An electric screwdriver slides down a short vertical guide to drive screws. This part links the guide's block to the shelf under the driver. Origin: middle of the block's front face; x to the right as seen from the front, y forward, z up.

- Block: 27 mm wide, 45 mm long, four M3 threads 3.5 mm deep on a 20 mm square.
- Shelf: top at z −29; M4 screws from below at x ±16, y 5; 4 mm dowels, 5 mm proud, at x ±8, y 5.
- A long M5 stop screw enters from above at x −17, y 5. Its 4.7 mm lock nut and a 4 mm buffer ring must fit below a fixed bracket, which is at z 28 when the driver is up.
- Spindle axis: x 0, y 70. It must come back to the same line after service.
- Loads: up to 54 N of thrust at the spindle, 2.9 N m of peak torque.
- One a machine.

The stack under the bracket fixes the upper edge: 28 less 4 and 4.7 gives z 19.3. The shelf fixes the lower one, so the plate is 48.3 mm high. It is 44 mm wide.

Screw holes alone would let the driver settle anywhere within their play. A groove 1 mm deep and 27.3 mm wide takes the block, which is pushed against the left shoulder while its screws are tightened. Below, two reamed holes take the shelf's dowels.

At 12 mm thick, the M5 thread in the upper edge has 3.5 mm of metal to each side. It is 18 mm deep, because the stop screw takes the blow at the lower end of the stroke. The M3 heads are sunk 4 mm, which puts 3 mm of an M3 × 10 into the block. Peak torque loads them with 2.9 N m / 20 mm, shared by two: 73 N each; thrust adds up to 95 N.

It is milled from 6061.

The part in CadQuery (millimetres):

```python
"""Holder plate. Here y runs to the rear from the plate's rear face, and the block's front face lies at y -1; x and z are the brief's."""

import math
import cadquery as cq


def both(half, middle=0):
    """The two places half to each side of middle."""
    return (middle - half, middle + half)


def tan(degrees):
    return math.tan(math.radians(degrees))


PITCH = {3: 0.5, 4: 0.7, 5: 0.8, 6: 1, 8: 1, 10: 1, 12: 1.75}  # M8 and M10 are fine threads
CLEARANCE = {3: 3.4, 4: 4.5, 5: 5.5, 6: 6.6}
COUNTERBORE = {3: 6.2, 4: 7.6, 5: 9.5, 6: 11}
FREE = 0.03
LEAD_IN, REAM_SPARE, DRILL_POINT = 0.3, 0.55, 118
FEED_BLOCK_SCREWS = both(10)
FEED_BLOCK_W = 27
FEED_BLOCK_Z = -25
REGISTER, REGISTER_ROOM = 1, 0.3  # the block lies in a groove, against the left shoulder; with the dowels this keeps the spindle on its line
HOLDER_HALF = 22
HOLDER_T = 12
HOLDER_TOP = -5.7
HOLDER_SCREW_X = both(16)
HOLDER_DOWEL_X = both(8)
HOLDER_SINK = 4
FEED_STOP_X = -17
DRIVER_Z = -54


def stepped_hole(steps):
    """A cutter of (diameter, depth) steps, upward from the origin; it ends in the drill's cone."""
    d, depth = steps[-1]
    profile = [(0, 0), *[(size / 2, z) for size, z in steps], (0, depth + d / 2 / tan(DRILL_POINT / 2))]
    return cq.Workplane("XZ").polyline(profile).close().revolve(360, (0, 0), (0, 1))


def tap(m, depth):
    """A thread at its major diameter, drilled three pitches deeper."""
    core = m - PITCH[m]
    return stepped_hole([(m, 0), (m, depth), (core, depth), (core, depth + 3 * PITCH[m])])


def ream(d, depth):
    pilot = round(d - 0.2, 1)
    return stepped_hole([(d + 2 * LEAD_IN, 0), (d, LEAD_IN), (d, depth), (pilot, depth), (pilot, depth + REAM_SPARE)])


foot, top = DRIVER_Z - FEED_BLOCK_Z, HOLDER_TOP - FEED_BLOCK_Z

piece = (
    cq.Workplane("XY")
    .box(2 * HOLDER_HALF, HOLDER_T, top - foot, centered=(True, False, False))
    .translate((0, -HOLDER_T, foot))
    .edges("|Y and >Z")
    .fillet(1)
)

groove = (
    cq.Workplane("XY")
    .box(FEED_BLOCK_W + REGISTER_ROOM, REGISTER, top - foot, centered=False)
    .translate((-FEED_BLOCK_W / 2, -REGISTER, foot))
)
piece = piece.cut(groove)

piece = (
    piece.copyWorkplane(cq.Workplane("XZ", origin=(0, -HOLDER_T, 0)))
    .pushPoints([(x, z) for x in FEED_BLOCK_SCREWS for z in FEED_BLOCK_SCREWS])
    .cboreHole(CLEARANCE[3], COUNTERBORE[3], HOLDER_SINK)
)

for x in HOLDER_SCREW_X:
    piece = piece.cut(tap(4, 10).translate((x, -HOLDER_T / 2, foot)))
for x in HOLDER_DOWEL_X:
    piece = piece.cut(ream(4 + FREE, 7).translate((x, -HOLDER_T / 2, foot)))

feed_stop = tap(5, 18).rotate((0, 0, 0), (1, 0, 0), 180)
piece = piece.cut(feed_stop.translate((FEED_STOP_X, -HOLDER_T / 2, top)))

result = piece
```
